This rail ties the two back posts of a chair together at seat level and holds up the ledge under the seat's back edge. All heights are above the floor.

- Posts: inner faces 308 mm apart, each with two 10 mm holes, 26 mm deep, at 381 and 415 mm. Each takes half of a 50 mm dowel.
- Ledge: a bar 24 mm tall against the rail's front face, centred at 398 mm. Three 4 mm wood screws come through it, at the middle and 125 mm to each side, and reach 18 mm into the rail.
- Cushion: its back stands 7 mm in front of the rail and its top is at 438 mm. The rail should close the view behind it without standing above it.
- Load: 650 N down, through the ledge.
- Visible edges should look hand-cut.
- Yearly need: 300.

Both dowels and the ledge are centred on 398 mm, so I centre the rail there too. A depth of 76 mm brings its top to 436 mm, 2 mm below the cushion's top, and leaves 16 mm of wood beyond each dowel hole.

That depth is generous for strength: 650 N at mid-span gives 50 N m, and 22 x 76 mm of cherry sees only 2.4 MPa.

The rail is sawn from straight stock to 308 mm, with its edges eased to 3 mm. The dowel holes in its ends are 10 mm wide and 26 mm deep, which leaves 1 mm for glue. A thickness of 22 mm keeps 6 mm of wood on each side of a dowel. It also covers the screws: their pilots stop at 18.5 mm, 3.5 mm short of the back face.

Four drawknife nicks along the top front edge, the one seen behind the cushion, make it look whittled.

CAD program (CadQuery, mm):

```python
"""Rear rail. The origin is its middle, 398 mm above the floor; its front faces -Y and its top +Z."""

import cadquery as cq

BACK_WIDTH = 372
FRAME_H = 410  # top of the ledge
LEG_W = 32
EDGE_R = 3  # eased edges
RAIL_T = 22
REAR_RAIL_TOP = 436
CLEAT_SCREW_PITCH = 125  # a cleat on the rear rail carries the seat's back edge
GLUE_ROOM = 1
DOWEL_D, DOWEL_L, DOWEL_IN_LEG = 10, 50, 25  # stock fluted dowel, in 10 mm holes
DOWEL_PITCH = 34
BLOCK_T = 24
BLOCK_SCREW_L = 40
BLOCK_GRIP = 22
PILOT_D = 2.8
MARK_R, MARK_RAMP, MARK_RUN, MARK_REACH = 8, 1.2, 90, 60
NICK_DEPTH = 2.6  # across a corner
REAR_RAIL_NICKS = [-125, -50, 20, 85]
REAR_L = BACK_WIDTH - 2 * LEG_W
REAR_RAIL_Z = FRAME_H - BLOCK_T / 2
REAR_RAIL_H = 2 * (REAR_RAIL_TOP - REAR_RAIL_Z)
RAIL_BORE = DOWEL_L - DOWEL_IN_LEG + GLUE_ROOM
RAIL_PILOT = BLOCK_SCREW_L - BLOCK_GRIP + 0.5

dowels = [(0, k * DOWEL_PITCH / 2) for k in (-1, 1)]
# On the front of the rear rail: the screws that join it to the cleat.
cross_screws = [(k * CLEAT_SCREW_PITCH, 0) for k in (-1, 0, 1)]

drawknife = (
    cq.Workplane("XZ")
    .center(MARK_RUN / 2, 0)
    .slot2D(MARK_RUN + 2 * MARK_R, 2 * MARK_R)
    .extrude(MARK_REACH, both=True)
    .rotate((0, 0, 0), (0, 1, 0), -MARK_RAMP)
    .translate((0, 0, MARK_R - NICK_DEPTH))
    .rotate((0, 0, 0), (1, 0, 0), 45)
)

rail = cq.Workplane("XY").box(REAR_L, RAIL_T, REAR_RAIL_H).edges("|X").fillet(EDGE_R)

for x in REAR_RAIL_NICKS:
    rail = rail.cut(drawknife.translate((x, -RAIL_T / 2, REAR_RAIL_H / 2)))

for end in ("<X", ">X"):
    rail = (
        rail.faces(end)
        .workplane(origin=(0, 0, 0))
        .pushPoints(dowels)
        .hole(DOWEL_D, RAIL_BORE)
    )

rail = (
    rail.faces("<Y")
    .workplane(origin=(0, 0, 0))
    .pushPoints(cross_screws)
    .hole(PILOT_D, RAIL_PILOT)
)

result = rail
```
